A toy robot's right shoulder wants a bold pointed guard, reaching more than 20 mm ahead of the shoulder axis and swinging with the arm by 17° each way. Counting outward from the robot's middle, it lies between the arm lever's face at 18.6 mm and the shoulder cover at 20.3 mm. It turns on a fixed journal, 4.2 mm thick at its root and ending at 20.5 mm, where a screw's 5 mm washer must hold the whole arm on against a 5 N pull. Two 1.6 mm pegs of the cover pass through to the lever, one 4.2 mm behind and 0.6 mm above the axis, the other 4.25 mm above it. Ahead of the shoulder the chest reaches out to 17.7 mm. Children handle it, so no point may be sharp; the yearly need is 200,000.

The guard is also the arm's thrust washer, so it is a flat ABS plate that fills the 1.7 mm between lever and cover. Its 4.4 mm bore turns freely on the journal, yet the 5 mm washer still overlaps the rim. A 5 N pull on that ring is 5 / 4.4 mm² = 1.1 MPa.

Two 1.6 mm holes let the cover's pegs tie guard, cover and lever together, so they swing as one.

Toward the front the outer face slopes in, so the guard tapers when seen from above. A 0.3 mm pad behind the tip restores some thickness, so the point stays more than 1 mm thick and still clears the chest by 0.6 mm. The tip's corners are rounded for safety.

The mould parts at the inner face. The bore and holes run straight through, so no slides are needed.

The part in CadQuery (millimetres):

```python
"""Right bracket, drawn as the left one and mirrored.

x counts from the robot's middle, with its left side at +x. The robot faces -y, and z points up.
The shoulder axis runs along x through y 0.2, z 73.
"""

import math
import cadquery as cq

DRAFT = math.tan(math.radians(1))
LEAD_IN = 0.3
SHOULDER = (0.2, 73)
JOURNAL_D = 4.4
LEVER_X = (16.1, 18.6)
SHOULDER_PEGS, SHOULDER_PEG_D = [(4.2, 0.6), (0, 4.25)], 1.6
BRACKET_X = (LEVER_X[1], 20.3)
BRACKET = [(-21.5, 65.5, 0.7), (-23, 67.7, 0.7), (-19.2, 71.5), (-17.2, 71.5), (-6.8, 78, 0.6), (3, 79.4, 4), (7.6, 73.5, 5), (4.4, 66.2, 5), (-3.4, 66.6, 4),
           (-6.4, 69.9), (-16.6, 67.6)]
BRACKET_PLAN = [(18, -24), (19.4, -24), (20.4, -15), (20.4, 9), (18, 9)]
BRACKET_TIP, BRACKET_TIP_X = [(-21.45, 65.6, 0.6), (-22.9, 67.7, 0.6), (-19.15, 71.4), (-17.4, 71.3), (-15.6, 68.6), (-16.8, 67.65)], 18.3


def sketch(x, corners):
    """A side-view outline from its corners, each rounded by its own radius."""
    spots = [cq.Vector(c[0], c[1]) for c in corners]
    outline = cq.Workplane("YZ", origin=(x, 0, 0))
    for k, corner in enumerate(corners):
        here = spots[k]
        back, on = (spots[k - 1] - here).normalized(), (spots[(k + 1) % len(spots)] - here).normalized()
        run = rise = 0
        if len(corner) == 3:
            half = back.getAngle(on) / 2
            run, rise = corner[2] / math.tan(half), corner[2] / math.sin(half) - corner[2]
        first = here + back * run
        outline = outline.lineTo(first.x, first.y) if k else outline.moveTo(first.x, first.y)
        if run:
            outline = outline.threePointArc(here + (back + on).normalized() * rise, here + on * run)
    return outline.close().val()


def inset(corners, by):
    """The outline moved inward by so much."""
    spots = [cq.Vector(c[0], c[1]) for c in corners]
    turn = math.copysign(1, sum(a.cross(b).z for a, b in zip(spots, spots[1:] + spots[:1])))
    moved = []
    for k, corner in enumerate(corners):
        a, b = (spots[k] - spots[k - 1]).normalized(), (spots[(k + 1) % len(spots)] - spots[k]).normalized()
        spot = spots[k] + cq.Vector(-a.y - b.y, a.x + b.x) * (turn * by / (1 + a.dot(b)))
        moved.append((spot.x, spot.y, *(max(r - by * math.copysign(1, turn * a.cross(b).z), 0.1) for r in corner[2:])))
    return moved


def pad(corners, start, end, edge):
    """A drafted extrusion, widest at its start, with a chamfer round its end."""
    lean, way = abs(end - start) * DRAFT, math.copysign(1, end - start)
    sections = [(start, corners), (end - way * edge, inset(corners, lean)), (end, inset(corners, lean + edge))]
    return cq.Workplane(obj=cq.Solid.makeLoft([sketch(x, outline) for x, outline in sections], True))


def bore(at, d, mouth, end):
    """A straight hole along x with a lead-in at its mouth."""
    way, lead = math.copysign(1, end - mouth), LEAD_IN / 2
    return (
        cq.Workplane("XY", origin=(0, *at))
        .polyline([(mouth - way * lead, 0), (mouth - way * lead, d / 2 + 2 * lead), (mouth + way * lead, d / 2), (end, d / 2), (end, 0)])
        .close()
        .revolve(360, (0, 0, 0), (1, 0, 0))
    )


SHOULDER_PEG_SPOTS = [(SHOULDER[0] + y, SHOULDER[1] + z) for y, z in SHOULDER_PEGS]

piece = (
    pad(BRACKET, *BRACKET_X, 0.3)
    .intersect(cq.Workplane("XY", origin=(0, 0, 60)).polyline(BRACKET_PLAN).close().extrude(25))
    .union(pad(BRACKET_TIP, BRACKET_X[0], BRACKET_TIP_X, 0.2))
    .cut(bore(SHOULDER, JOURNAL_D, BRACKET_X[0], BRACKET_X[1] + 1))
)
for spot in SHOULDER_PEG_SPOTS:
    piece = piece.cut(bore(spot, SHOULDER_PEG_D, BRACKET_X[1], BRACKET_X[0] - 1))

result = piece.mirror("YZ")
```
